Behind the wearer's neck, a powered work suit has a metal rest whose front face is 22 mm wide and 27 mm high and leans 12° from upright. The screws that hold the rest sit in two 8 mm holes in the lower half of this face. This part is carried by that face alone and keeps the neck off the metal when the head tips back or turns. It should reach round both sides of necks up to 115 mm wide, and stay open in front so that the suit can be put on from behind. Contact is light but lasts for hours, with sweat, rain and sun. The workshop needs ten a year and has no moulds.

Long, light contact with skin calls for something soft and warm to the touch, so the collar is foam. It has to be a closed-cell EVA foam with a UV stabiliser, which soaks up neither sweat nor rain, stands the sun and keeps a curve that is set hot. A strip 10 mm thick, 30 mm high and about 213 mm long is cut from sheet and curved hot, which needs no mould.

The curve is a U, 128 mm wide inside. That leaves 6.5 mm on each side of a 115 mm neck. Its two bends have a 50 mm inside radius, and the ends run 6 mm straight beyond them, so the sides reach 66 mm forward of the rest.

Between the bends, 28 mm of the back stays flat. The rest's 22 mm face therefore lies wholly on flat foam, which gives the glue an even joint of about 480 mm² round the two screw holes. The collar hides those screws, so the rest is screwed on first, and the collar must be peeled off before they can be turned again. The 30 mm height covers the 27 mm face with a little to spare above and below. The free corners are rounded to 5 mm so that they do not dig in or start to tear.

CAD program (build123d, mm):

```python
"""Collar."""

import math
from collections import namedtuple
from build123d import *

PITCH = {3: 0.5, 4: 0.7, 5: 0.8, 6: 1, 8: 1.25}
TAP_DRILL = {3: 2.5, 4: 3.3, 5: 4.2, 6: 5, 8: 6.8}
CLEARANCE = {3: 3.4, 4: 4.5, 5: 5.5, 6: 6.6, 8: 8.5}
SUNK_HEAD = 2.24  # ISO 10642, times the thread
DRILL_POINT = 118
LEAD_IN = 0.5
UP = (0, 0, 1)
Bend = namedtuple("Bend", "start end angle radius rolled", defaults=[False])  # the flange lies left of start -> end
Blank = namedtuple("Blank", "flat t bends base plane", defaults=[(), (0, 0), Plane.XY])
COLLAR_R = 50
COLLAR_T = 10
COLLAR_H = 30
COLLAR_HALF = 64


def corners(path, closed=False):
    """For each point of a path of (x, y[, radius]): where its rounding begins and ends, and the turn there (left is positive)."""
    spots, found = [Vector(p[0], p[1]) for p in path], []
    for k, here in enumerate(spots):
        if not closed and k in (0, len(spots) - 1):
            found.append((here, here, 0))
            continue
        come, go = (here - spots[k - 1]).normalized(), (spots[(k + 1) % len(spots)] - here).normalized()
        turn = math.atan2(come.cross(go).Z, come.dot(go))
        back = (path[k][2] if len(path[k]) > 2 else 0) * math.tan(abs(turn) / 2)
        found.append((here - come * back, here + go * back, math.degrees(turn)))
    return found


def outline(path):
    """The face inside a closed path of (x, y[, corner radius])."""
    found, edges = corners(path, closed=True), []
    for point, (a, b, _), (following, _, _) in zip(path, found, found[1:] + found[:1]):
        if (b - a).length > 1e-6:
            edges.append(Edge.make_tangent_arc(a, Vector(point[0], point[1]) - a, b))
        if (following - b).length > 1e-6:
            edges.append(Edge.make_line(b, following))
    face = Face(Wire(edges))
    return face if face.normal_at().Z > 0 else -face


def beside(path, gap):
    """An open path moved to its right by gap, its roundings with it."""
    spots, moved = [Vector(p[0], p[1]) for p in path], []
    ways = [(b - a).normalized() for a, b in zip(spots, spots[1:])]
    for point, here, come, go in zip(path, spots, ways[:1] + ways, ways + ways[-1:]):
        there = here + (come + go).cross(Vector(UP)) * (gap / (1 + come.dot(go)))
        moved.append((there.X, there.Y, *(r + gap * math.copysign(1, come.cross(go).Z) for r in point[2:])))
    return moved


def chamfered(section):
    """The points of a section of (radius, z[, chamfer]), with its chamfers cut."""
    points = []
    for k, (r, z, *size) in enumerate(section):
        for other in (section[k - 1], section[(k + 1) % len(section)]) if size else ():
            step = (Vector(other[0], other[1]) - Vector(r, z)).normalized() * size[0]
            points.append((r + step.X, z + step.Y))
        points += [] if size else [(r, z)]
    return points


def half_section(section):
    """A turned piece's half section, ready to revolve about z."""
    return Plane.XZ * outline(chamfered(section))


def drilled_depth(holes):
    """How far the drill's full diameter goes: past the thread or the reamer in a blind hole."""
    return holes.depth + (0 if holes.through else {"tap": 3 * PITCH.get(holes.d, 0), "ream": 1}.get(holes.kind, 0))


def drill_size(holes):
    return {"tap": TAP_DRILL.get(holes.d), "sunk": CLEARANCE.get(holes.d), "ream": round(holes.d - 0.2, 1)}.get(holes.kind, holes.d)


def drill(*patterns):
    """Takes hole patterns out of the piece that is being built."""
    for holes in patterns:
        r, core, deep = holes.d / 2, drill_size(holes) / 2, drilled_depth(holes)
        if holes.kind == "lead":
            wall = [(r + LEAD_IN, 0), (0, r + LEAD_IN)]
        elif holes.kind == "sunk":
            wall = [(r * SUNK_HEAD, 0), (core, r * SUNK_HEAD - core), (core, deep), (0, deep)]
        elif holes.through or holes.kind == "flat":
            wall = [(r, 0), (r, deep), (0, deep)]
        else:
            wall = [(r, 0), (r, holes.depth), *([(core, holes.depth), (core, deep)] if core < r else []), (0, deep + core / math.tan(math.radians(DRILL_POINT / 2)))]
        cutter = Solid.revolve(half_section([(0, 0), *wall]), 360, Axis.Z)
        add([Plane(place, z_dir=holes.way) * cutter for place in holes.places], mode=Mode.SUBTRACT)


def k_factor(bend, t):
    return 0.38 if bend.radius <= t else 0.43 if bend.radius <= 3 * t else 0.5


def allowance(angle, radius, t):
    return math.radians(abs(angle)) * (radius + k_factor(Bend(0, 0, angle, radius), t) * t)


def folds(blank):
    """Each bend's zone in the flat, and where the panels before and after it come to lie. Bends are listed from the base outward."""
    zones = []
    for bend in blank.bends:
        a, b = Vector(bend.start), Vector(bend.end)
        across = Vector(UP).cross(b - a).normalized() * allowance(bend.angle, bend.radius, blank.t)
        zones.append((a - across / 2, b - across / 2, across))
    strips = [Face(Wire.make_polygon([a, b, b + across, a + across])) for a, b, across in zones]
    panels = blank.flat.cut(*strips).faces() if strips else [blank.flat]
    nearest = lambda point: min(range(len(panels)), key=lambda k: panels[k].distance_to(point))
    places, hinges = {nearest(Vector(blank.base)): blank.plane.location}, []
    for bend, (a, b, across) in zip(blank.bends, zones):
        hinge = Axis(a + Vector(0, 0, blank.t + bend.radius if bend.angle > 0 else -bend.radius), b - a)
        before = places[nearest((a + b) / 2)]
        places[nearest((a + b) / 2 + across)] = before * Pos(hinge.position) * Location((0, 0, 0), hinge.direction, bend.angle) * Pos(-hinge.position - across)
        hinges.append((a, b, hinge if bend.angle > 0 else Axis(hinge.position, a - b), abs(bend.angle), before))
    return [(panels[k], place) for k, place in places.items()], hinges


def folded(blank):
    """The solid that a flat blank gives when it is bent."""
    (panels, hinges), rise = folds(blank), Vector(0, 0, blank.t)
    parts = [place * Solid.extrude(panel, rise) for panel, place in panels]
    parts += [place * Solid.revolve(Face(Wire.make_polygon([a, b, b + rise, a + rise])), angle, hinge) for a, b, hinge, angle, place in hinges]
    return parts[0].fuse(*parts[1:], tol=1e-4).clean() if hinges else parts[0]


def unrolled(path, t):
    """A strip that lies on the right of a path: where its straights begin and end in the flat, and its rolled bends as (middle, angle, radius)."""
    found, straights, rolls, run = corners(path), [], [], 0
    for point, (_, start, _), (end, _, turn) in zip(path[1:], found, found[1:]):
        straights.append((run, run := run + (end - start).length))
        if turn:
            radius = point[2] - t * (turn < 0)
            rolls.append((run + allowance(turn, radius, t) / 2, turn, radius))
            run += allowance(turn, radius, t)
    return straights, rolls


def band(path, t, flat, spans, frame=Location()):
    """The blank of such a strip. The path lies in the frame's xy; spans gives the flat's two edges at each bend."""
    straights, rolls = unrolled(path, t)
    start, second = (Vector(p[:2]) for p in beside(path, t)[:2])
    plane = Plane(frame * Plane(start, x_dir=second - start, z_dir=Vector(UP).cross(second - start)).location)
    bends = [Bend((x, high), (x, low), angle, radius, True) for (x, angle, radius), (low, high) in zip(rolls, spans)]
    return Blank(flat, t, bends, (straights[0][1] / 2, 0.8 * spans[0][0] + 0.2 * spans[0][1]), plane)


def strip(path, t, width, corner=0, holes=(), d=0, frame=Location()):
    """A strip of even width. A hole is (its straight, how far from that straight's middle, how far across[, its own diameter])."""
    straights, rolls = unrolled(path, t)
    with BuildSketch() as flat:
        add(outline([(x, y, corner) for x, y in ((0, -width / 2), (straights[-1][1], -width / 2), (straights[-1][1], width / 2), (0, width / 2))]))
        for k, along, across, *own in holes:
            with Locations((sum(straights[k]) / 2 + along, across)):
                Circle((sum(own) or d) / 2, mode=Mode.SUBTRACT)
    return band(path, t, flat.face(), [(-width / 2, width / 2)] * len(rolls), frame)


def plain(blank, *holes):
    """A piece that is cut from sheet, bent and drilled."""
    with BuildPart() as piece:
        add(folded(blank))
        drill(*holes)
    return piece.part


def collar_blank():
    x, y = COLLAR_T, COLLAR_HALF
    return strip([(x + COLLAR_R + 6, y), (x, y, COLLAR_R), (x, -y, COLLAR_R), (x + COLLAR_R + 6, -y)], COLLAR_T, COLLAR_H, 5)


result = plain(collar_blank())
```
